This body holds the air cylinder of a robot gripper and carries it on the wrist, at up to 10 bar; 500 are needed a year. Measured down from its front face, on the cylinder's axis, a 44.4 mm gland spigot reaches 11.3 mm deep and its 26 mm boss 13.8 mm, under a 49.6 × 2.8 mm flange, and a piston 16 mm long needs a 44.45 mm bore and 12.7 mm of stroke beyond it, its seal sweeping from 15.1 to 30.8 mm. A housing sits on the front face with four M6 screws on 50 × 47 mm, reaching 10.5 mm in, and two 5 mm dowels at (14, −26.5) and (−14, 26.5), 6 mm in; an adapter plate on the rear takes four M6 on 54 × 54 mm and two 6 mm dowels 54 mm apart, and two 1/8 NPT fittings enter one side; without them, 80 mm of depth is free.

Gland, stroke and piston add up to 42.5 mm of bore. A 5 mm rear wall makes the block 47.5 mm long; at 10 bar it sees about 0.75 × 1 × 22.2² / 5² = 15 MPa.

I mill it from 6061-T6, which is light on the wrist. The bore is honed, hard anodised for the sliding seal, then polished.

The ports set the depth. They are parallel NPSF threads, drilled 11.3 mm deep with a flat floor. At 70 mm deep the wall is 12.8 mm, which leaves 1.5 mm under them. The 68 mm width leaves 4 mm outside the rear M6 threads.

From each port a 2.5 mm drilling, set 2.7 mm toward the nearer end of the bore, enters 12.3 or 40.2 mm down, outside the seal's sweep. The flange's seat is 50 × 3 mm, so the flange cannot hold the joint open. A 30° lead-in, 1.5 mm long, lets the seals pass into the bore.

The part in CadQuery (millimetres):

```python
"""Cylinder block."""

from math import radians, tan
import cadquery as cq

EDGE = 0.4  # broken edge
LEAD = 0.5  # lead-in of holes and pilots
SEAL_SLOPE = 30  # lead-in that a seal passes: angle to the axis
POINT = 140  # drill point
PITCH = {3: 0.5, 5: 0.8, 6: 1}  # ISO coarse threads
PAST_TAP, PAST_REAMER = 2, 1.5  # the drill goes on by so many pitches, and by so many millimetres
DEPTH = 70  # of block and housing; it leaves wall for the ports' threads
BLOCK_W, BLOCK_H, BLOCK_R = 68, 47.5, 3
BORE = 44.45
REAR_WALL = 5
BORE_FLOOR = REAR_WALL - BLOCK_H
SEAT_D, SEAT_H, BORE_LEAD = 50, 3, 1.5  # counterbore for the gland's flange; lead-in of the bore
PORTS_Z = (-15, -37.5)  # closing port, opening port
PORT_D = 10.1
PORT_CORE = 8.7
PORT_THREAD, PORT_DEPTH = 9.8, 11.3  # the standard's 7.9 of full thread, and two pitches for the tap's lead
AIRWAY_D, AIRWAY_SHIFT = 2.5, 2.7  # drillings, set toward the bore's ends and clear of the seal's path
AIRWAYS_Z = (PORTS_Z[0] + AIRWAY_SHIFT, PORTS_Z[1] - AIRWAY_SHIFT)
BODY_M = 6
BODY_GRID = (50, 47)
BODY_DOWEL_D = 5
BODY_DOWELS = [(14, -26.5), (-14, 26.5)]
BODY_DOWEL_DEPTH = 6
MOUNT_M, THREAD_DEPTH, MOUNT_GRID = 6, 12, (54, 54)  # rear face: the screws of a plain adapter plate stand outside the 63 mm flange of ISO 9409-1-50
MOUNT_DOWEL_D, MOUNT_DOWEL_SPAN, DOWEL_DEPTH = 6, 54, 7  # H7 holes
BORE_RISE = BORE_LEAD * tan(radians(SEAL_SLOPE))


def core(m):
    """Tap drill of a metric thread."""
    return m - PITCH[m]


def point(d):
    """Length of a drill's point."""
    return d / 2 / tan(radians(POINT / 2))


def reamer_drill(d):
    """The drill that goes before a reamer."""
    return round(d) - 0.2


def half_section(*corners):
    """Half the section of a round piece, through corners given as radius and height."""
    return cq.Workplane("XZ").polyline(corners).close()


def blind_hole(d, depth, drill_d, drill_depth, tip=None, lead=LEAD):
    """The room of a hole that runs down from z = 0: lead-in, finished length, and what the drill leaves beyond."""
    tip = point(drill_d) if tip is None else tip
    section = half_section((0, 0), (d / 2 + lead, 0), (d / 2, -lead), (d / 2, -depth), (drill_d / 2, -depth), (drill_d / 2, -drill_depth), (0, -drill_depth - tip))
    return section.revolve(360, (0, 0, 0), (0, 1, 0)).val()


def tapped(m, depth):
    return blind_hole(m, depth, core(m), depth + PAST_TAP * PITCH[m])


def reamed(d, depth):
    return blind_hole(d, depth, reamer_drill(d), depth + PAST_REAMER)


mount_thread, mount_dowel = tapped(MOUNT_M, THREAD_DEPTH), reamed(MOUNT_DOWEL_D, DOWEL_DEPTH)
body_thread, body_dowel = tapped(BODY_M, THREAD_DEPTH), reamed(BODY_DOWEL_D, BODY_DOWEL_DEPTH)
port = blind_hole(PORT_D, PORT_THREAD, PORT_CORE, PORT_DEPTH, tip=0)
bore = half_section((0, 0), (SEAT_D / 2 + EDGE, 0), (SEAT_D / 2, -EDGE), (SEAT_D / 2, -SEAT_H), (BORE / 2 + BORE_RISE, -SEAT_H),
                    (BORE / 2, -SEAT_H - BORE_LEAD), (BORE / 2, BORE_FLOOR), (0, BORE_FLOOR)).revolve(360, (0, 0, 0), (0, 1, 0))

top = cq.Workplane("XY")
underside = cq.Workplane(cq.Plane(origin=(0, 0, -BLOCK_H), xDir=(1, 0, 0), normal=(0, 0, -1)))
port_side = cq.Workplane("XZ", origin=(0, -DEPTH / 2, 0))

block = (
    cq.Workplane("XY")
    .rect(BLOCK_W, DEPTH)
    .extrude(-BLOCK_H)
    .edges("|Z or <Z")
    .fillet(BLOCK_R)
    .faces(">Z")
    .edges()
    .chamfer(EDGE)
    .cut(bore)
    .cut(top.pushPoints(BODY_DOWELS).eachpoint(lambda loc: body_dowel.moved(loc), True))
    .cut(top.rarray(*BODY_GRID, 2, 2).eachpoint(lambda loc: body_thread.moved(loc), True))
    .cut(underside.rarray(*MOUNT_GRID, 2, 2).eachpoint(lambda loc: mount_thread.moved(loc), True))
    .cut(
        underside.pushPoints([(-MOUNT_DOWEL_SPAN / 2, 0), (MOUNT_DOWEL_SPAN / 2, 0)])
        .eachpoint(lambda loc: mount_dowel.moved(loc), True)
    )
    .cut(port_side.pushPoints([(0, z) for z in PORTS_Z]).eachpoint(lambda loc: port.moved(loc), True))
    .cut(port_side.pushPoints([(0, z) for z in AIRWAYS_Z]).circle(AIRWAY_D / 2).extrude(-DEPTH / 2))
)

result = block
```
